The shaft of a small stepper motor carries vacuum from a fitting on top to a nozzle holder below. Heights are from the motor's mounting face, up positive.

- Ends at -14 and 38.5 mm.
- Bearings, 8 mm bore and 4 mm wide, at 0.75 to 4.75 and 25.2 to 29.2 mm, pressed on from the ends.
- Two steel rotor cores with an axially magnetised ring between them, at 9.5 to 22 mm. Core bore 9.2 mm, with a key 1.5 mm wide and 0.4 mm high. Pegs on the lower core's end face start 5.6 mm from the axis.
- Holder: a 6.395 mm neck that enters 5 mm and must run true, with an O-ring round it that seals in the shaft, then an M5 stud 7.2 mm long.
- Fitting: M5 stud entering 3.9 mm, with a 7.2 mm sealing washer on the shaft's top end.
- Both must be tightened with the motor closed; its cap ends at 31.3 mm.
- A 30 N knock acts 40 mm below the lower end. Air way at least 1.6 mm. 5,000 a year.

Stainless 303 suits the magnet as well as the lathe: it is practically non-magnetic, so it doesn't short-circuit the ring between the cores.

The shaft is turned and bored from both ends. Its two 8.005 mm journals are ground and end at shoulders, which fix the bearings' places. The cores are bonded on a 9.16 mm seat against a 10.6 mm collar, small enough to miss the pegs. A 1.54 mm keyway sets their angle.

At the lower end a 6.4 mm bore, 5 mm deep, centres the holder's neck, so the thread only pulls. The neck's O-ring enters by the 6.8 mm mouth and seals against the bore. The wall there is 0.8 mm. The knock gives 30 × 45 = 1,350 N·mm at the bore's floor, or about 45 MPa.

M5 ports lie behind that bore and in the top end, joined by a 3 mm air way. Two flats, 7 mm apart at 32.5 to 36.5 mm, take a spanner above the closed motor.

CAD program (FreeCAD, mm):

```python
"""Hollow shaft."""

import FreeCAD as App
import Part
from FreeCAD import Vector
import math

LEAD_IN = 0.3
DRILL_POINT = math.tan(math.radians(31))  # depth of a 118 degree point for each mm of radius
FRONT_CAP_H = 7.5
CAVITY_DEPTH = 5.7
RING_RELIEF_H = 0.5
SHEET, STATOR_SHEETS = 0.5, 33
STACK_H = SHEET * STATOR_SHEETS
STACK_TOP_Z = FRONT_CAP_H + STACK_H
STACK_MID_Z = FRONT_CAP_H + STACK_H / 2
CORE_SHEETS = 11
ROTOR_BORE = 9.2
MAGNET_H = 1.5
CORE_H = SHEET * CORE_SHEETS
ROTOR_H = 2 * CORE_H + MAGNET_H
ROTOR_Z = STACK_MID_Z - ROTOR_H / 2
BEARING_W = 4
JOURNAL_PRESS = 0.005
WAVE_GAP = 0.35
SHIM_T = 0.4  # shim and wave washer lie under the lower bearing; the shim is picked from 0.1 to 0.7 for the measured stator stack, which holds the washer's gap to 0.05
REAR_SEAT_DEPTH = CAVITY_DEPTH - RING_RELIEF_H
FRONT_BEARING_Z = SHIM_T + WAVE_GAP
REAR_BEARING_Z = STACK_TOP_Z + REAR_SEAT_DEPTH - BEARING_W
SHAFT_D, SHAFT_FRONT_Z, SHAFT_REAR_Z, SHAFT_CHAMFER, SHAFT_NOSE, NECK_D = 8, -14, 38.5, 0.3, 1, 6.4
NECK_DEPTH = 5
NECK_MOUTH_D = 6.8
SHAFT_BORE, CORE_PLAY, SHAFT_COLLAR_D, SHAFT_COLLAR_H = 3, 0.04, 10.6, 2  # the cores are bonded against the collar
KEYWAY_W, KEYWAY_DEPTH = 1.54, 0.5  # both cores are turned against the same flank while the bond cures
PORT_D = 5
PORT_DEPTH = 8.5
PORT_DRILL_D = 4.2
PORT_DRILL_DEPTH = 10.5
PORT_MOUTH_D = 5.3
FLATS_AF, FLATS_W, FLATS_Z = 7, 4, 34.5  # for the spanner that holds the shaft
NECK_SEAT_Z = SHAFT_FRONT_Z + NECK_DEPTH


def half_section(points):
    """The face that a round piece is revolved from: (radius, height) corners."""
    corners = [Vector(r, 0, z) for r, z in points]
    return Part.Face(Part.makePolygon(corners + corners[:1]))


def port_corners(face, way):
    """An M5 port, from its mouth at height face inward along way to the through bore."""
    thread, drill, bore = PORT_D / 2, PORT_DRILL_D / 2, SHAFT_BORE / 2
    depths = [(PORT_MOUTH_D / 2, 0), (thread, PORT_MOUTH_D / 2 - thread), (thread, PORT_DEPTH), (drill, PORT_DEPTH),
              (drill, PORT_DRILL_DEPTH), (bore, PORT_DRILL_DEPTH + (drill - bore) * DRILL_POINT)]
    return [(r, face + way * depth) for r, depth in depths]


def neck_bore_corners():
    """The bore for the holder's neck, from its mouth to the floor that the neck seats on."""
    return [(NECK_MOUTH_D / 2, SHAFT_FRONT_Z), (NECK_D / 2, SHAFT_FRONT_Z + 2 * LEAD_IN), (NECK_D / 2, NECK_SEAT_Z)]


def shaft_outline():
    """The outside from the front end up: journal, bearing shoulder, collar, the cores' seat, bearing shoulder, journal."""
    r, end, seat, collar = (SHAFT_D + JOURNAL_PRESS) / 2, SHAFT_D / 2 - SHAFT_CHAMFER, (ROTOR_BORE - CORE_PLAY) / 2, SHAFT_COLLAR_D / 2
    shoulder, under = FRONT_BEARING_Z + BEARING_W, ROTOR_Z - SHAFT_COLLAR_H
    return [(end, SHAFT_FRONT_Z), (r, SHAFT_FRONT_Z + SHAFT_NOSE * (r - end) / SHAFT_CHAMFER), (r, shoulder), (seat, shoulder), (seat, under), (collar, under),
            (collar, ROTOR_Z), (seat, ROTOR_Z), (seat, REAR_BEARING_Z - 2 * LEAD_IN), (seat - LEAD_IN / 2, REAR_BEARING_Z), (r, REAR_BEARING_Z),
            (r, SHAFT_REAR_Z - r + end), (end, SHAFT_REAR_Z)]


def keyway():
    """A round-ended slot along the shaft, cut outward from the keyway's floor."""
    x, w = ROTOR_BORE / 2 - KEYWAY_DEPTH, KEYWAY_W / 2
    low, high = ROTOR_Z, REAR_BEARING_Z
    a, b, c, d = Vector(x, w, low), Vector(x, w, high), Vector(x, -w, high), Vector(x, -w, low)
    slot = Part.Wire([
        Part.LineSegment(a, b).toShape(),
        Part.Arc(b, Vector(x, 0, high + w), c).toShape(),
        Part.LineSegment(c, d).toShape(),
        Part.Arc(d, Vector(x, 0, low - w), a).toShape(),
    ])
    return Part.Face(slot).extrude(Vector(SHAFT_D, 0, 0))


section = half_section(shaft_outline() + port_corners(SHAFT_REAR_Z, -1) + (neck_bore_corners() + port_corners(NECK_SEAT_Z, 1))[::-1])
shaft = section.revolve(Vector(0, 0, 0), Vector(0, 0, 1), 360)

flat = Part.makeBox(SHAFT_D, SHAFT_D, FLATS_W, Vector(FLATS_AF / 2, -SHAFT_D / 2, FLATS_Z - FLATS_W / 2))
shaft = shaft.cut(flat).cut(flat.mirror(Vector(0, 0, 0), Vector(1, 0, 0)))
shaft = shaft.cut(keyway())

result = shaft.removeSplitter()
Part.show(result)
```
